This bracket joins a servo motor to its machine and holds the front bearing; 30,000 a year. Measured from the flange face, the machine side needs a 174 mm square flange, a 114.3 h6 pilot 4 mm high and four M12 bolts on a 200 mm circle. The octagonal stator, 173.2 mm across flats, bears 42 mm behind that face, with four M6 tie bolts and two 6 mm dowels in its corners at 85 mm radius. Its end turns fill radii 56 to 77.5 mm from 20 mm back. A bearing sleeve, 94.1 mm outside, seats its 108.6 mm flange 6.5 mm behind the face and ends at 35.5 mm; four M4 screws on a 101 mm circle hold a keeper before it, to −3.5 mm. The bearing brings 2,940 N radially and 590 N axially, the stator 55 N m. Coolant strikes the outside; one M8 eye bolt here and one at the rear lift the 20 kg motor, from either of two opposite sides.

The bracket has to be stiff round the bearing, yet hollow where the copper lies. At this volume die-cast A380 gives that shape directly, with side slides coring the two lifting-eye holes.

A 6 mm web at the flange carries a hub that reaches 33 mm back, inside the end turns. Eight 4 mm ribs tie hub to wall. The outer wall is 3.5 mm at the stator, and the room inside drafts 1.5° so that the core pulls out. Pockets cored into the flange face thin the lugs and screw bosses, which would otherwise be heavy lumps that shrink and turn porous.

The flange carries 28 mm bosses for the M12 bolts, with faces 17 mm back. Flange face, pilot and sleeve seat are turned in one chucking, so the shaft runs true to the machine. The bore for the sleeve is cut to 94 mm, which gives 0.1 mm of grip. Tie-bolt threads are 14 mm deep.

The part in CadQuery (millimetres):

```python
"""Front bracket."""

from math import asin, atan, copysign, cos, degrees, hypot, radians, sin, sqrt, tan
import cadquery as cq

FLANGE, FLANGE_T, FLANGE_CLIP = 174, 9, 11
BODY = 173.2  # across the flats of the stack
FRONT_L = 42
WALL = 3.5  # of the outer wall, at the stator
STOCK = 0.5  # on cast faces that are machined
DRAFT, BORE_DRAFT = 2, 1.5
EDGE = 0.5  # lead-in chamfers
SEAM = 0.3  # edge break at the joint with the stator and on the flange face
CORNER = 22.5  # from a flat of the octagon to its corner
TIE_R = 85
TIE_D = 6
TIE_DEPTH = 14
TIE_BOSS = 12
PIN_D = 6
PIN_BOSS = 10
STACK_DOWEL = (PIN_D, 24)  # two centre the bracket on the stator; each has half its length in a reamed hole here
LUG_THREAD, LUG_BLEND, LUG_EDGE = 8, 2.5, 1
LUG_DEPTH, LUG_PAD = 16, 14  # eye bolts to DIN 580 (shank 13) and JIS B 1168 (15) seat on their collars; a pad backs the hole
LUG_CORE = (5, 17.5)  # across, deep
TIE_CORE = (3.6, 14)
CAST_BLEND = 0.6
PILOT, PILOT_H = 114.3, 4  # 114.3 h6 of the 174 frame
MOUNT_PCD, MOUNT_HOLE = 200, 13.5  # four M12 bolts
MOUNT_BOSS, MOUNT_BOSS_H, MOUNT_BLEND, SPANNER_ROOM = 28, 17, 4, 26
FRONT_LUG_Y, FRONT_LUG_Z, FRONT_LUG_R = 50, 20.5, 9.5
FRONT_WEB, FRONT_HUB, FRONT_HUB_END = 6, 103, 33
RIB, FRONT_RIB_TOP = 4, 16
LUG_POCKET, LUG_POCKET_AT, LUG_POCKET_DEPTH = 9, (77.5, 52), 13  # cored into the flange's face
BOSS_POCKET, BOSS_POCKET_DEPTH = 6, 22  # likewise
RECESS_FROM, RECESS_TO, RECESS_DEPTH, RECESS_LAND, MOUNT_PAD = 83.5, 113.3, 4, 2.5, 22  # of the flange's corners
CORNER_SLOT, CORNER_SLOT_R = (4, 25, 13), 87.5  # width, length, depth
LUG_PIN = 3.6
LUG_PIN_OFF = 8.5
LUG_PIN_PAST = 5.5
FRONT_PIN_X = 81.5  # here the cored hole beside each lug's thread opens within the flange's recess
FRONT_BEARING = (40, 90, 23)  # 6308
FRONT_BEARING_Z = 10
KEEPER_D = 109
KEEPER_SEAT = 4
KEEPER_PCD = 101
KEEPER_TAP = 11
KEEPER_BOSS_Z = 21
SLEEVE_D = 94
SLEEVE_FLANGE = 2
SLEEVE_Z = KEEPER_SEAT + 0.5  # the keeper stands off the sleeve, so that its screws clamp the bearing's outer ring through steel alone
KEEPER_FLOOR = SLEEVE_Z + SLEEVE_FLANGE
FRONT_DRAFT = degrees(atan((FLANGE - BODY) / 2 / FRONT_L))


def turned(point, angle):
    """A point (x, y, ...) turned about the axis."""
    x, y, *rest = point
    c, s = cos(radians(angle)), sin(radians(angle))
    return (x * c - y * s, x * s + y * c, *rest)


def ring(point, count, start=0):
    """A point repeated evenly round the axis."""
    return [turned(point, start + 360 * k / count) for k in range(count)]


def both_sides(half):
    """An outline that is symmetric about x, from its corners below the x axis."""
    return [*half, *[(x, -y, *rest) for x, y, *rest in reversed(half) if y]]


MOUNT_HOLES = ring((MOUNT_PCD / 2, 0), 4, 45)
TIE_BOLTS = ring((TIE_R, 0), 4, CORNER)
PIN_HOLES = ring((TIE_R, 0), 4, -CORNER)
DOWELS = PIN_HOLES[::2]
KEEPER_SCREWS = ring((KEEPER_PCD / 2, 0), 4, 45)


def placed(tool, places):
    """A tool at each place (x, y)."""
    return cq.Workplane("XY").pushPoints(places).eachpoint(lambda at: tool.val().moved(at))


def spun(tool, count, start=0):
    """A tool repeated evenly round the axis."""
    return tool.newObject([tool.val().rotate((0, 0, 0), (0, 0, 1), start + 360 * k / count) for k in range(count)])


def outline(workplane, corners, inset=0.0):
    """A closed outline through corners (x, y) or (x, y, radius); an anticlockwise one may be drawn inward by inset."""
    points = [cq.Vector(corner[0], corner[1], 0) for corner in corners]
    ways = [(end - start).normalized() for start, end in zip(points, points[1:] + points[:1])]
    bends = []
    for corner, point, before, after in zip(corners, points, ways[-1:] + ways[:-1], ways):
        turn, spread = before.cross(after).z, 1 + before.dot(after)
        along = before + after
        tip = point + cq.Vector(-along.y, along.x, 0) * (inset / spread)
        radius = corner[2] - copysign(inset, turn) if len(corner) > 2 else 0
        reach = radius * abs(turn) / spread
        middle = tip + (after - before) * ((hypot(radius, reach) - radius) / (after - before).Length) if radius else tip
        bends.append((tip - before * reach, middle, tip + after * reach))
    last = bends[-1][2]
    path = workplane.moveTo(last.x, last.y)
    for start, middle, end in bends:
        if (start - last).Length > 1e-6:
            path = path.lineTo(start.x, start.y)
        if (end - start).Length > 1e-6:
            path = path.threePointArc((middle.x, middle.y), (end.x, end.y))
        last = end
    return path.close()


def square(side, start=0):
    return ring((side / 2, side / 2), 4, start)


def box_corners(length, width, radius):
    return both_sides([(-length / 2, -width / 2, radius), (length / 2, -width / 2, radius)])


def lean(height, angle=DRAFT):
    return abs(height) * tan(radians(angle))


def drafted(corners, z0, z1, angle=DRAFT, blend=0.0):
    """A convex outline at z0, drawn up to z1 and narrowing by the draft angle; blend rounds the far edge."""
    prism = outline(cq.Workplane("XY", origin=(0, 0, z0)), corners).extrude(z1 - z0, taper=angle)
    return prism.faces(">Z").edges().fillet(blend) if blend else prism


def lofted(corners, z0, z1, angle=DRAFT):
    """Likewise for an outline with hollow corners, up or down."""
    near = outline(cq.Workplane("XY", origin=(0, 0, z0)), corners)
    far = outline(cq.Workplane("XY", origin=(0, 0, z1)), corners, lean(z1 - z0, angle))
    return cq.Workplane(obj=cq.Solid.makeLoft([near.val(), far.val()], True))


def revolved(profile):
    """A solid of revolution through corners (r, z) or (r, z, radius)."""
    return outline(cq.Workplane("XZ"), profile).revolve(360, (0, 0, 0), (0, 1, 0))


def boss(d, z0, z1, angle=DRAFT, *blend):
    """A drafted boss or core pin from z0 to z1, d across at z1, where it may be rounded."""
    return revolved([(0, z0), (d / 2 + lean(z1 - z0, angle), z0), (d / 2, z1, *blend), (0, z1)])


def hole(d, z0, z1, mouth):
    """A hole from its mouth at z0 to z1, with a chamfer."""
    way = 1 if z1 > z0 else -1
    return revolved([(0, z0 - way), (d / 2 + mouth, z0 - way), (d / 2 + mouth, z0), (d / 2, z0 + way * mouth), (d / 2, z1), (0, z1)])


COARSE = {2: 0.4, 2.5: 0.45, 3: 0.5, 4: 0.7, 5: 0.8, 6: 1, 8: 1.25}
TAP_DRILL = {2: 1.6, 2.5: 2.05, 3: 2.5, 4: 3.3, 5: 4.2, 6: 5, 8: 6.8}
MOUTH, RUN_OUT, REAM_ROOM, REAM_STOCK, POINT = 0.3, 2, 1, 0.2, 140  # chamfer; pitches under a tap; room under a reamer and its stock; drill point


def drill_tip(d):
    return d / 2 / tan(radians(POINT / 2))


def blind_hole(d, drill, z, depth, room):
    """A tapped or reamed hole from z, with the drill's run-out and point under it. The depth has the sign of its way."""
    way = 1 if depth > 0 else -1
    floor = z + depth + way * room
    return revolved([(0, z - way), (d / 2 + MOUTH, z - way), (d / 2 + MOUTH, z), (d / 2, z + way * MOUTH), (d / 2, z + depth),
                     (drill / 2, z + depth), (drill / 2, floor), (0, floor + way * drill_tip(drill))])


def tapped(d, z, depth):
    return blind_hole(d, TAP_DRILL[d], z, depth, RUN_OUT * COARSE[d])


def on_lugs(tool):
    """A tool set into each lifting lug."""
    return tool.newObject([tool.val().moved(lug.location) for lug in FRONT_LUGS])


def lug_cores():
    """The side pins that core the lifting lugs."""
    return on_lugs(boss(LUG_CORE[0], 1, -LUG_CORE[1], 2, 1))


def lug_pads(floor):
    """Thickens the wall behind the lugs' threads, from the floor of the bracket's room."""
    ends = [lug.toWorldCoords((0, 0, -LUG_DEPTH)) for lug in FRONT_LUGS]
    return placed(boss(LUG_PAD, floor, FRONT_LUG_Z + LUG_PAD / 2, DRAFT, 3), [(end.x, end.y) for end in ends])


def pilot_stock(d, z, height):
    """A pilot under the face at z with its stock, blended into that face."""
    r, root, end = d / 2 + STOCK, z - STOCK, z - height - STOCK
    return revolved([(0, root + 1), (r + 2, root + 1), (r + 2, root), (r + lean(height), root, CAST_BLEND), (r, end), (0, end)])


def dowel_hole(dowel, z, way):
    d, length = dowel
    return blind_hole(d, d - REAM_STOCK, z, way * length / 2, REAM_ROOM)


def side(x, y, z):
    """A plane on the +x or -x side that looks outward, with its own x along y."""
    way = 1 if x > 0 else -1
    return cq.Plane(origin=(x, y, z), xDir=(0, way, 0), normal=(way, 0, 0))


def bracket_room(z0, z1):
    """The room for the end turns where the bracket meets the stator: an octagon less eight bosses, four for tie bolts, two for dowels and two left empty."""
    flat, blend = BODY / 2 - WALL, 3
    corners = []
    for d, angle in ((TIE_BOSS, -3 * CORNER), (PIN_BOSS, -CORNER), (TIE_BOSS, CORNER), (PIN_BOSS, 3 * CORNER)):
        # The boss turns through twice this angle between its blends into the flats
        r = d / 2
        swing = radians(90 - CORNER) + asin((flat - TIE_R * cos(radians(CORNER)) - blend) / (r + blend))
        reach = blend * tan((radians(CORNER) + swing) / 2)
        around = both_sides([(TIE_R - r * cos(swing) + reach * sin(swing), -r * sin(swing) - reach * cos(swing), blend),
                             (TIE_R - r / cos(swing), 0, r)])
        corners += [turned(corner, angle) for corner in around]
    # Two equal halves that overlap in the middle
    half = lofted([(-10, -flat), *corners, (-10, flat)], z0, z1, BORE_DRAFT)
    return half.union(half.rotate((0, 0, 0), (0, 0, 1), 180)).faces("<Z").edges().fillet(1.5)


FRONT_LUGS = [side(way * (FLANGE / 2 - lean(FRONT_LUG_Z, FRONT_DRAFT)), way * FRONT_LUG_Y, FRONT_LUG_Z) for way in (1, -1)]
FRONT_BORE = [  # from the pilot's face inward
    (KEEPER_D / 2 + EDGE, -PILOT_H), (KEEPER_D / 2, EDGE - PILOT_H), (KEEPER_D / 2, KEEPER_FLOOR),
    (SLEEVE_D / 2 + EDGE, KEEPER_FLOOR), (SLEEVE_D / 2, KEEPER_FLOOR + 2 * EDGE), (SLEEVE_D / 2, FRONT_HUB_END + 1)]
FRONT_PILOT = [(PILOT / 2 - EDGE, -PILOT_H), (PILOT / 2, EDGE - PILOT_H), (PILOT / 2, 0)]


def front_lugs(slants):
    """Two lifting lugs, blended into the slanted faces and scooped out for the spanner."""
    top, far = FRONT_LUG_Z + FRONT_LUG_R, FRONT_LUG_Y + FRONT_LUG_R
    lugs = slants
    for way in (1, -1):

        def at_slant(edge):
            c = edge.Center()
            return (1 < c.z < FRONT_L and min(way * c.x, way * c.y) > 1
                    and abs(way * (c.x + c.y) / sqrt(2) - FLANGE / 2) < 1)

        lug = outline(cq.Workplane(side(way * FRONT_LUG_Y, 0, 0)),
                      [(0, 0), (far + lean(FRONT_LUG_Z), 0), (far - lean(FRONT_LUG_R), top, FRONT_LUG_R), (0, top)]).extrude(FLANGE / 2)
        lugs = lugs.union(lug).edges().filter(at_slant).fillet(LUG_BLEND)
    return lugs.cut(placed(boss(SPANNER_ROOM, FRONT_L, MOUNT_BOSS_H - 1), MOUNT_HOLES[::2]))


def mount_boss():
    """A bolt boss on the flange, about +x, that flows into the slanted face."""
    root, half = BODY / 2 - 0.8, MOUNT_BOSS / 2
    pad = lofted(both_sides([(root - 3, -half - 2 * MOUNT_BLEND), (root, -half - 2 * MOUNT_BLEND), (root, -half, MOUNT_BLEND),
                             (MOUNT_PCD / 2 + half, -half, half - 0.1)]), FLANGE_T - 1, MOUNT_BOSS_H)
    return pad.faces(">Z").edges().filter(lambda e: e.Center().x > root - 1).fillet(0.8)


def flange_pockets():
    """Cores in the flange's face that thin the lugs, the bolt bosses and the screw bosses."""
    mouth = -STOCK - 1
    width, length, depth = CORNER_SLOT
    slot = drafted(box_corners(width + 2 * lean(depth, 3), length, width / 2), mouth, depth, 3, 1).translate((CORNER_SLOT_R, 0, 0))
    tip = (FLANGE / 2 - RECESS_LAND) * sqrt(2)
    recess = drafted(both_sides([(RECESS_FROM, RECESS_FROM - tip, 2), (RECESS_TO, RECESS_TO - tip, 2)]), mouth, RECESS_DEPTH, 5)
    recess = recess.cut(placed(boss(MOUNT_PAD, RECESS_DEPTH, mouth, 5), [(MOUNT_PCD / 2, 0)]))
    recess = recess.faces(">Z").edges().fillet(0.5)
    return [placed(boss(LUG_POCKET, mouth, LUG_POCKET_DEPTH, 3, 1.5), ring(LUG_POCKET_AT, 2)),
            placed(boss(LUG_PIN, mouth, FRONT_LUG_Z + LUG_PIN_PAST, BORE_DRAFT), ring((FRONT_PIN_X, FRONT_LUG_Y - LUG_PIN_OFF), 2)),
            placed(boss(BOSS_POCKET, mouth, BOSS_POCKET_DEPTH, DRAFT, 1.5), [*TIE_BOLTS, *PIN_HOLES]),
            spun(recess, 4, 45), spun(slot, 4, 45)]


def on_flats(edge):
    """Whether an edge outlines the end of a lifting lug."""
    c = edge.Center()
    return abs(c.x) > BODY / 2 and c.x * c.y > 0 and FLANGE_T + 1 <= c.z <= FRONT_LUG_Z + FRONT_LUG_R + LUG_BLEND


def at_rib_foot(edge):
    """Whether a rib meets the web, the hub or the wall at an edge."""
    c = edge.Center()
    return (FRONT_WEB - 0.1 < c.z < FRONT_RIB_TOP + 0.1
            and FRONT_BEARING[1] / 2 < hypot(c.x, c.y) < BODY / 2 - 2
            and any(abs(turned((c.x, c.y), 45 * k)[1]) < RIB / 2 for k in range(4))
            and (c.z < FRONT_RIB_TOP - 2 or edge.Length() < 5))


def front_casting():
    face, end = -STOCK, FRONT_L + STOCK
    # Slanted faces, flange and its four bolt bosses
    slants = drafted(square(FLANGE, 45), face, end, FRONT_DRAFT)
    casting = slants.union(drafted(square(1.5 * FLANGE), face, FLANGE_T)).union(spun(mount_boss(), 4, 45))
    casting = casting.edges().filter(lambda e: abs(e.Center().z - FLANGE_T) < 0.01 and e.Center().Length < 0.72 * FLANGE).fillet(1)
    casting = casting.union(front_lugs(slants))
    # The four flats and the clipped corners; the lugs' edges are rounded
    clipped = [turned(corner, 90 * k) for k in range(4) for corner in ((FLANGE / 2, FLANGE / 2 - FLANGE_CLIP), (FLANGE / 2 - FLANGE_CLIP, FLANGE / 2))]
    casting = casting.intersect(drafted(clipped, face, end, FRONT_DRAFT))
    casting = casting.edges().filter(on_flats).fillet(LUG_EDGE)
    # Room for the end turns, bearing hub, ribs and screw bosses
    casting = casting.cut(bracket_room(end, FRONT_WEB).cut(lug_pads(FRONT_WEB - 1)))
    foot = FRONT_HUB / 2 + lean(FRONT_HUB_END - FRONT_BEARING_Z, BORE_DRAFT)
    casting = casting.union(revolved([(0, 0), (foot + 10, 0), (foot + 10, FRONT_WEB), (foot, FRONT_BEARING_Z + 2, 3),
                                      (FRONT_HUB / 2, FRONT_HUB_END, 1.5), (0, FRONT_HUB_END)]))
    rib = [(FRONT_BEARING[1] / 2, -RIB / 2), (BODY / 2 - 2, -RIB / 2), (BODY / 2 - 2, RIB / 2), (FRONT_BEARING[1] / 2, RIB / 2)]
    casting = casting.union(spun(drafted(rib, FRONT_WEB - 1, FRONT_RIB_TOP, blend=1.2), 8))
    casting = casting.edges().filter(at_rib_foot).fillet(CAST_BLEND)
    casting = casting.union(placed(boss(7.5, FRONT_WEB - 1, KEEPER_BOSS_Z, DRAFT, 1.5), KEEPER_SCREWS))
    # Pilot, cored bores and cored bolt holes
    casting = casting.union(pilot_stock(PILOT, 0, PILOT_H))
    seat = KEEPER_FLOOR - STOCK
    cores = [boss(KEEPER_D - 2 * STOCK - 2 * lean(KEEPER_FLOOR + PILOT_H), -PILOT_H - 1, seat, DRAFT, CAST_BLEND),
             boss(SLEEVE_D - 2 * STOCK - 2 * lean(FRONT_HUB_END - seat, 1), seat - 1, FRONT_HUB_END + 1, 1),
             placed(boss(MOUNT_HOLE - 2.5, MOUNT_BOSS_H + 1, face - 1, 2.5), MOUNT_HOLES),
             placed(boss(TIE_CORE[0], end + 1, FRONT_L - TIE_CORE[1], 2.5), [*TIE_BOLTS, *PIN_HOLES]),
             *flange_pockets(), lug_cores()]
    for core in cores:
        casting = casting.cut(core)
    return casting


bracket = front_casting()
# Flange face, pilot, keeper recess and the sleeve's seat, turned in one chucking
bracket = bracket.cut(revolved([(0, -PILOT_H - 2), (0, FRONT_BORE[-1][1]), *FRONT_BORE[::-1], *FRONT_PILOT, (FLANGE, 0), (FLANGE, -PILOT_H - 2)]))
bracket = bracket.cut(cq.Workplane("XY", origin=(0, 0, FRONT_L)).box(2 * FLANGE, 2 * FLANGE, 10, centered=(True, True, False)))
bracket = bracket.newObject(bracket.faces(">Z").val().outerWire().Edges()).chamfer(SEAM)
bracket = bracket.cut(placed(hole(MOUNT_HOLE, MOUNT_BOSS_H, -1, EDGE), MOUNT_HOLES))
# The flange face's rim, pockets and bolt holes are broken
on_face = bracket.faces("|Z").filter(lambda f: abs(f.Center().z) < SEAM).edges()
bracket = on_face.filter(lambda e: e.startPoint().Length > PILOT / 2 + 1).chamfer(SEAM)
bracket = bracket.cut(placed(tapped(TIE_D, FRONT_L, -TIE_DEPTH), TIE_BOLTS))
bracket = bracket.cut(placed(dowel_hole(STACK_DOWEL, FRONT_L, -1), DOWELS))
bracket = bracket.cut(placed(tapped(4, KEEPER_FLOOR, KEEPER_TAP), KEEPER_SCREWS))
bracket = bracket.cut(on_lugs(tapped(LUG_THREAD, 0, -LUG_DEPTH)))

result = bracket
```
